- Seals the lid of a portable water tank. One version of the tank is evacuated to as much as 15 kPa below atmosphere.
- Datum: the tank's vertical centre line and its rim face.
- Rim: a flat band, 160.7 × 146.7 inside and 170 × 156 outside, inner corner radius about 35.
- Lid when latched: its flat underside is 2 above the rim. An upright wall on it, 160.1 × 146.1 outside, reaches down inside the tank; a skirt, 170.6 × 156.6 inside, surrounds the rim.
- Another version has an air notch in the rim, 3 wide and 2.8 deep, that must stay open.
- The lid is latched by hand, so closing force should stay near 35 N.
- Must stay on the lid when that is removed.
- Needed: 100,000 a year.

A hand has to close this seal all round a rim of some 560 mm, so it must be very soft. Closed-cell foam, 3 mm thick, is squeezed to the 2 mm gap. Spread over about 3.2 mm of contact width, 35 N is only 0.02 MPa. When the tank is evacuated, outside air presses the lid down further: 15 kPa on some 22,500 mm² is about 340 N, ten times the closing force. Foam that carries this alone is crushed to well under half its thickness, and may take a set and leak when the lid is next latched. So the lid's designer is asked for stops: eight pads in the corner between its underside and its skirt, each 10 mm long, 1.3 mm wide and 1.5 mm high, two on each straight side and clear of the latch's openings. They land on the rim's outer edge and leave the foam 1.5 mm, half its thickness. On a latched lid without suction they end 0.5 mm above the rim, so they add nothing to the closing force.

The ring is 159.5 × 145.5 mm inside, 0.6 mm less than the lid's upright wall. That stretches it by only about 0.3%, and die-cut soft foam varies by some 1 mm over such a length, so by its stretch alone the ring may sit loose and drop off the lid. It is therefore cut from sheet with a self-adhesive back and stuck to the lid's underside, where the upright wall guides it into place. The adhesive is an acrylic one, which bears the damp. At 3.5 mm wide the ring covers the rim's inner part and stays clear of the skirt and, by some 0.4 mm, of the stops.

The foam gives by only 1 mm, so it can't fill the 2.8 mm air notch.

A flat ring needs no mould: it is cut from sheet with a steel-rule die.

The part in build123d (millimetres):

```python
"""Tank gasket. Soft closed-cell foam with a self-adhesive back, squeezed by a third with about 35 N."""

from build123d import *

DRAFT = 0.6
TANK = (162.5, 148.5)
TANK_R = 36
GASKET_T = 3
ADD = Mode.ADD


def poly(*corners, r=0):
    face = Face(Wire.make_polygon(corners))
    face = -face if face.normal_at().Z < 0 else face
    return face.fillet_2d(r, face.vertices()) if r else face


def rect(x0, x1, y0, y1, r=0):
    (x0, x1), (y0, y1) = sorted((x0, x1)), sorted((y0, y1))
    return poly((x0, y0), (x1, y0), (x1, y1), (x0, y1), r=r)


def tile(w, h, at=(0, 0), r=0, turn=0):
    return rect(-w / 2, w / 2, -h / 2, h / 2, r).moved(Location(at, turn))


def height(z, on):
    """Heights over Plane.XZ are given as y."""
    return -z if on == Plane.XZ else z


def prisms(sketches, z0, z1, lean=DRAFT, on=Plane.XY):
    """Sketches drawn at height z0 over a plane and carried to z1; they narrow by the lean on the way (widen, if it is negative)."""
    solids, z0, z1 = [], height(z0, on), height(z1, on)
    for face in (f for s in (sketches if isinstance(sketches, list) else [sketches]) for f in s.faces()):
        solid = Solid.extrude(face.moved(Pos(0, 0, z0)), (0, 0, z1 - z0))
        if lean:
            walls = [f for f in solid.faces() if abs(f.normal_at().Z) < 0.5]
            solid = solid.draft(walls, Plane((0, 0, z0), z_dir=(0, 0, z1 - z0)), lean)
        solids.append(solid.moved(on.location))
    return solids


def pad(sketches, z0, z1, lean=DRAFT, on=Plane.XY, mode=ADD):
    add(prisms(sketches, z0, z1, lean, on), mode=mode)


def tank_plan(grow=0):
    return tile(TANK[0] + 2 * grow, TANK[1] + 2 * grow, r=TANK_R + grow)


with BuildPart() as part:
    pad(tank_plan(2) - tank_plan(-1.5), 0, GASKET_T, 0)

result = part.part
```
